- Seats a heavy ring transformer on the floor of an inverter that hangs on a wall, so the ring's weight pulls sideways on its seat.
- Datum: the case floor z = 0, the ring's axis.
- Ring: 202 mm across, 109 mm high, 60 mm bore. The mouth of the bore is rounded to 17 mm radius.
- A rubber pad 2 mm thick lies under the ring. Its skirt lines the mouth, turning up to 45 degrees.
- An M10 carriage bolt on the axis points up and clamps the ring with 2 kN. Its head is 24 mm across and 5 mm high, its neck 10.5 mm square. The nut is tightened from above, when the head can't be reached.
- The floor has four M5 threads on a 162 mm square; their screws have 10 mm washers and are driven from above with the ring in place.
- Load: four times the ring's 12.5 kg, 490 N sideways at its mid-height.
- Indoors, -10 to 40 °C. Quantity: 3,000 a year.

On a wall the ring tries to slide down its seat, and friction under a rubber pad is a poor thing to rely on. So the plate rises into the bore as a 45 degree dish, and the ring stays centred even if the bolt loses tension. Pressing forms this in one piece of 2 mm DC01, which is then trimmed, pierced and zinc plated.

- **Bend.** The radius under the ring's mouth is 17 + 2 = 19 mm, so the pad is equally thick all round the curve.
- **Depth.** The dish rises 23 mm. There the cone has narrowed to a flat about 25.6 mm across, which just takes the 24 mm bolt head. The head hangs 18 mm above the case floor.
- **Bolt hole.** It is 11 mm square and stops the bolt from turning.
- **Outline.** On the 162 mm square the screws lie 114.6 mm from the axis, 13.6 mm outside the ring, so a driver reaches them. A 176 mm square plate leaves 7 mm from their centres to the edge.
- **Load.** The ring's middle is 58.5 mm above the floor: 490 × 58.5 / 162 = 177 N per pair of screws.

CAD program (CadQuery, mm):

```python
"""Toroid plate."""

import math
import cadquery as cq

CLEAR = {3: 3.4, 4: 4.5, 5: 5.5, 6: 6.6, 8: 8.5, 10: 11}  # clearance hole by thread
OUTER_WRAP = (30, 101, 109, 17)
PLATE_SIZE, PLATE_T, PLATE_CORNER, PLATE_HOLES, NECK_CORNER = (176, 176), 2, 6, (162, 162, 2, 2), 0.5
PAD_T = 2
MOUTH_R = OUTER_WRAP[0] + OUTER_WRAP[3]  # where that mouth meets the toroid's flat face
DISH_DEPTH, DISH_FLOOR_R = 23, 6  # the plate is dished at 45 degrees and seats in the pad's skirt, so the toroid cannot slide

MITRE = math.tan(math.radians(22.5))


def dish(thickness, rise, radius, off=PAD_T):
    """A round sheet on z = 0 that follows the toroid's mouth, so far off it, to that rise."""
    bend = OUTER_WRAP[3] + off
    foot = MOUTH_R - (bend + thickness / 2) * MITRE
    floor_r = foot - rise - (DISH_FLOOR_R + thickness / 2) * MITRE  # where the flat floor ends

    def floor_bend(r):
        """The end of the floor's bend, at that radius about its centre."""
        return floor_r + r * math.sqrt(0.5), rise - DISH_FLOOR_R + r * math.sqrt(0.5)

    def mouth_bend(r):
        """The start of the mouth's bend, at that radius about its centre."""
        return MOUTH_R - r * math.sqrt(0.5), thickness + bend - r * math.sqrt(0.5)

    return (
        cq.Workplane("XZ")
        .moveTo(0, rise + thickness)
        .lineTo(floor_r, rise + thickness)
        .tangentArcPoint(floor_bend(DISH_FLOOR_R + thickness), relative=False)
        .lineTo(*mouth_bend(bend))
        .tangentArcPoint((MOUTH_R, thickness), relative=False)
        .lineTo(radius, thickness)
        .lineTo(radius, 0)
        .lineTo(MOUTH_R, 0)
        .tangentArcPoint(mouth_bend(bend + thickness), relative=False)
        .lineTo(*floor_bend(DISH_FLOOR_R))
        .tangentArcPoint((floor_r, rise), relative=False)
        .lineTo(0, rise)
        .close()
        .revolve(360, (0, 0), (0, 1))
    )


outline = cq.Workplane("XY").rect(*PLATE_SIZE).extrude(2 * DISH_DEPTH).edges("|Z").fillet(PLATE_CORNER)
holes = cq.Workplane("XY").rarray(*PLATE_HOLES).circle(CLEAR[5] / 2).extrude(2 * DISH_DEPTH)
# holds the bolt's square neck
neck = cq.Workplane("XY").rect(CLEAR[10], CLEAR[10]).extrude(2 * DISH_DEPTH).edges("|Z").fillet(NECK_CORNER)

seat = dish(PLATE_T, DISH_DEPTH, max(PLATE_SIZE)).intersect(outline).cut(holes).cut(neck)

result = seat
```
